Cables and hoses climb inside a welded box column and are gripped by three clamps. The column's rear wall has to let a fitter get at them.

Heights are measured from the wall's lower edge; x is from its middle.
- The wall fills the space between side walls 950 mm apart, and is 3,070 mm high.
- The clamps' upper faces lie at 510, 1,370 and 2,420 mm. Their screws are turned from above. The top clamp lies across the column and is 330 mm long; all three must come out to the rear.
- Plates welded to the inside lie at 470–480, 1,330–1,340, 2,380–2,390 and 2,980–2,990 mm. Between the upper two, upright plates stand at x = ±205 to ±215.
- Each opening gets a 3 mm cover with M6 screws, 12 mm long.
- The wall carries about 50 kN of tension.
- Grinding dust outside.
- Yearly need: 40.

Access decides this wall. It is one flat S235 plate, 10 mm thick, laser-cut with three openings of 340 × 420 mm. Their width lets the 330 mm clamp out with 5 mm each side and keeps 35 mm clear of the upright plates. Their lower edges are at 550, 1,410 and 2,470 mm, 40 to 50 mm above the clamps, so a key comes down onto the screws while the wall stays whole at the welded cross plates.

One large opening would be handier but would cut the wall's tie to those plates. Beside an opening, 950 − 340 = 610 mm of width remains, and 50,000 / 6,100 = 8 MPa. The corners are rounded 40 mm to keep the stress from gathering there.

Six M6 threads surround each opening, 12.5 mm outside its upright edges. They run through the plate. With a 3 mm cover, a 12 mm screw uses 9 mm of the 10.

A fitter's hands and forearms pass the openings on the way to the clamps, and plain laser-cut edges are sharp enough to cut them. So a 0.4 mm chamfer runs round all three openings, on both faces.

The part in build123d (millimetres):

```python
"""Column back."""

import math
from typing import NamedTuple
from build123d import *

PITCH = {3: 0.5, 4: 0.7, 5: 0.8, 6: 1, 8: 1.25, 10: 1.5, 12: 1.75, 16: 2, 20: 2.5}
TAP_DRILL = {3: 2.5, 4: 3.3, 5: 4.2, 6: 5, 8: 6.8, 10: 8.5, 12: 10.2, 16: 14, 20: 17.5}
CLEARANCE = {3: 3.4, 4: 4.5, 5: 5.5, 6: 6.6, 8: 9, 10: 11, 12: 13.5, 16: 17.5, 20: 22, 24: 26}
COUNTERBORE = {3: 6.5, 4: 8, 5: 10, 6: 11, 8: 15, 10: 18, 12: 20, 16: 26, 20: 33}
COUNTERSINK = 2.3  # times the screw, ISO 10642
LEAD_IN = 0.5
EDGE_BREAK = 0.4  # round the openings, whose cut edges a hand meets
PAD_THICK = 10
WAYS = {"+X": (1, 0, 0), "-X": (-1, 0, 0), "+Y": (0, 1, 0), "-Y": (0, -1, 0), "+Z": (0, 0, 1), "-Z": (0, 0, -1)}


def facing(way, x=0, y=0, z=0):
    """The plane through a point that looks along an axis."""
    return Plane((x, y, z), x_dir=(0, 1, 0) if "X" in way else (1, 0, 0), z_dir=WAYS[way])


def row_of(pitch, count):
    return [pitch * (k - (count - 1) / 2) for k in range(count)]


class Holes(NamedTuple):
    """Like holes in one face. m: their screw; sink: the depth of their counterbore."""
    kind: str
    on: Plane
    at: list
    d: float
    depth: float
    through: bool = True
    m: int = 0
    sink: float = 0


def clear(on, at, m, depth, sink=0):
    return Holes("drilled", on, at, CLEARANCE[m], depth, True, m, sink)


def tapped(on, at, m, depth, through=False):
    return Holes("tapped", on, at, m, depth, through, m)


RAIL_Y = (-900, 400)
BED_BEAM = (200, 300, 10)
FOOT = (200, 330, 25)
BED_Z = FOOT[2]
SEAT = (80, 40)
SEAT_Z = BED_Z + BED_BEAM[1] + SEAT[1]
BLOCK_TOP = 70
BED_WIDTH = RAIL_Y[1] - RAIL_Y[0] + BED_BEAM[0]
CARRIAGE = (2200, BED_WIDTH, 30)
CARRIAGE_Z = SEAT_Z + BLOCK_TOP + PAD_THICK
DECK_TOP = CARRIAGE_Z + CARRIAGE[2]
WALL = 10
COLUMN_WIDTH = 970
COLUMN_TOP = 3600
COLUMN_FOOT = (1150, 1340, 25)
COLUMN_Z = DECK_TOP + 2 * PAD_THICK + COLUMN_FOOT[2]
DOOR, DOOR_LAP, DOOR_THICK, DOOR_Z = (340, 420), 25, 3, (1280, 2140, 3200)  # in the column's back, one over each line clamp
WAY_CORNER = 40


def outline(points, mode=Mode.ADD):
    """In a sketch: a polygon; a third number rounds that corner."""
    with BuildSketch(mode=Mode.PRIVATE) as shape:
        Polygon(*[p[:2] for p in points], align=None)
        for x, y, radius in (p for p in points if len(p) > 2):
            fillet(shape.vertices().sort_by_distance((x, y, 0))[0], radius)
    face = shape.sketch.face()
    return add(face if face.normal_at().Z > 0 else -face, mode=mode)


def turned(points, on=Plane.XY, mode=Mode.ADD):
    """Revolves an outline of (radius, height) about the plane's normal."""
    with BuildSketch(Plane(on.origin, on.x_dir, -on.y_dir), mode=Mode.PRIVATE) as section:
        outline(points)
    return revolve(section.sketch, Axis(on.origin, on.z_dir), mode=mode)


def drill_depth(holes):
    """How deep the drill's full diameter goes: on past a blind thread or reamed hole."""
    return holes.depth + (0 if holes.through else 3 * PITCH[holes.m] if holes.kind == "tapped" else 1)


def drill_size(holes):
    return {"tapped": TAP_DRILL.get(holes.m), "reamed": holes.d - 0.15}.get(holes.kind, holes.d)


def drill(*patterns):
    for h in patterns:
        r, core = h.d / 2, drill_size(h) / 2
        mouth = [(r + LEAD_IN, 0), (r, -LEAD_IN)] if h.kind == "seat" else [(r, 0)]
        if h.sink:
            mouth = [(COUNTERBORE[h.m] / 2, 0), (COUNTERBORE[h.m] / 2, -h.sink), (r, -h.sink)]
        if h.kind == "countersunk":
            mouth = [(COUNTERSINK * h.m / 2, 0), (r, r - COUNTERSINK * h.m / 2)]
        floor, point = [(r, -h.depth), (0, -h.depth)], (0, -drill_depth(h) - core * math.tan(math.radians(20)))
        if not h.through and h.kind == "tapped":
            floor = [(r, -h.depth), (core, -h.depth), (core, -drill_depth(h)), point]
        if not h.through and h.kind == "reamed":
            floor = [(r, -drill_depth(h)), point]
        cutter = turned([(0, 0), *mouth, *floor], mode=Mode.PRIVATE)
        with Locations(*[h.on.location * Pos(*p) for p in h.at]):
            add(cutter, mode=Mode.SUBTRACT)


COLUMN_INSIDE = COLUMN_WIDTH - 2 * WALL
COLUMN_WALL_TOP = COLUMN_TOP - WALL
DOOR_SCREWS = clear(facing("+Z", z=DOOR_THICK), [(x, y) for x in row_of(DOOR[0] + DOOR_LAP, 2) for y in row_of(DOOR[1] / 2 - DOOR_LAP, 3)], 6, DOOR_THICK)
DOOR_THREADS = tapped(facing("+Z", z=WALL), [(x, z - COLUMN_Z + y) for z in DOOR_Z for x, y in DOOR_SCREWS.at], 6, WALL, True)

with BuildPart() as back:
    with BuildSketch():
        Rectangle(COLUMN_INSIDE, COLUMN_WALL_TOP - COLUMN_Z, align=(Align.CENTER, Align.MIN))
        with Locations(*[(0, z - COLUMN_Z) for z in DOOR_Z]):
            RectangleRounded(*DOOR, WAY_CORNER, mode=Mode.SUBTRACT)
    extrude(amount=WALL)
    chamfer(back.faces().sort_by(SortBy.AREA)[-2:].edges().filter_by(lambda edge: edge.length < DOOR[1]), EDGE_BREAK)  # the wall's own rim is longer
    drill(DOOR_THREADS)

result = back.part
```
